Each front wheel of our field carrier hangs from two parallel horizontal bars, 88.9 mm apart, that plug in under a lengthwise rail. You have the forward bar's holder.

The datum is the rail's centre line and underside. The rail is 31.75 mm wide. The bar is 44.45 mm square steel tube, centred 25 mm below the underside. Its inner end lies 20 mm inboard of the centre line. The wheel's upright swivel tube, 44.45 mm in diameter, stands between the two bars, 100 mm outboard, and touches both.

The bar carries 530 N upward at the swivel, bumps included. It must not rattle, and must come out with a spanner. The fork turns below, so stay within 75 mm of the rail's underside.

Mud and washing are daily. We need 120 a year.

A square bar that must slide out suggests a slightly larger square tube. I use 50.8 mm S235 tube with a 2.7 mm wall, sawn to 94 mm and welded under the rail. Its 45.4 mm opening leaves just under 0.5 mm of play on each side of the bar.

The length follows from the neighbours. The inner end lies 22 mm inboard of the rail's centre, 6 mm past the rail's side, so there is a ledge to weld. The mouth lies 72 mm outboard. The socket's wall overlaps the swivel tube fore and aft, so it has to stop there, 6 mm short of it.

The wheel's load acts 28 mm outside the mouth and the bar is held over 92 mm, so the mouth sees about 690 N and the inner end 160 N.

An 11 mm hole in the front wall, 18 mm from the mouth, lets an M10 screw press the bar back and take up the play. The screw turns in an M10 nut welded on over the hole, and a thin nut locks it.

The part in build123d (millimetres):

```python
"""Front socket.

Origin: the middle of the mouth, 72 outboard of the rail's centre line and 25.4 below its underside.
+X runs inboard and -Y forward. SOCKET_OUT and PINCH_X are measured from the carrier's middle.
"""

from build123d import *

X, Y, Z = Vector(1, 0, 0), Vector(0, 1, 0), Vector(0, 0, 1)
FOOT = (Align.CENTER, Align.CENTER, Align.MIN)
CORNER = 3.5
SOCKET = 50.8
SLEEVE_WALL = 2.7
CLEAR = {5: 5.5, 6: 6.6, 8: 9, 10: 11}
SOCKET_OUT = 792
FRONT_SOCKET = 94
PINCH_X = 774


def bore(at, along, d, depth):
    """A hole in the part being built."""
    with Locations(Plane(at, z_dir=along)):
        Cylinder(d / 2, depth, align=FOOT, mode=Mode.SUBTRACT)


def box_section(w, h, wall, plane):
    with BuildSketch(plane, mode=Mode.PRIVATE) as section:
        RectangleRounded(w, h, max(CORNER, wall + 1))
        RectangleRounded(w - 2 * wall, h - 2 * wall, max(CORNER - wall, 1), mode=Mode.SUBTRACT)
    return section.sketch


ACROSS = {"X": Plane.YZ, "Y": Plane.XZ, "Z": Plane.XY}
WAY = {"X": X, "Y": Y, "Z": Z}
axis = "X"
length = FRONT_SOCKET
w = SOCKET
h = SOCKET
wall = SLEEVE_WALL
holes = [((SOCKET_OUT - PINCH_X, -SOCKET / 2, 0), Y, CLEAR[10], 5)]

with BuildPart() as tube:
    extrude(box_section(w, h, wall, ACROSS[axis]), length, dir=WAY[axis])
    for hole in holes:
        bore(*hole)

result = tube.part
```
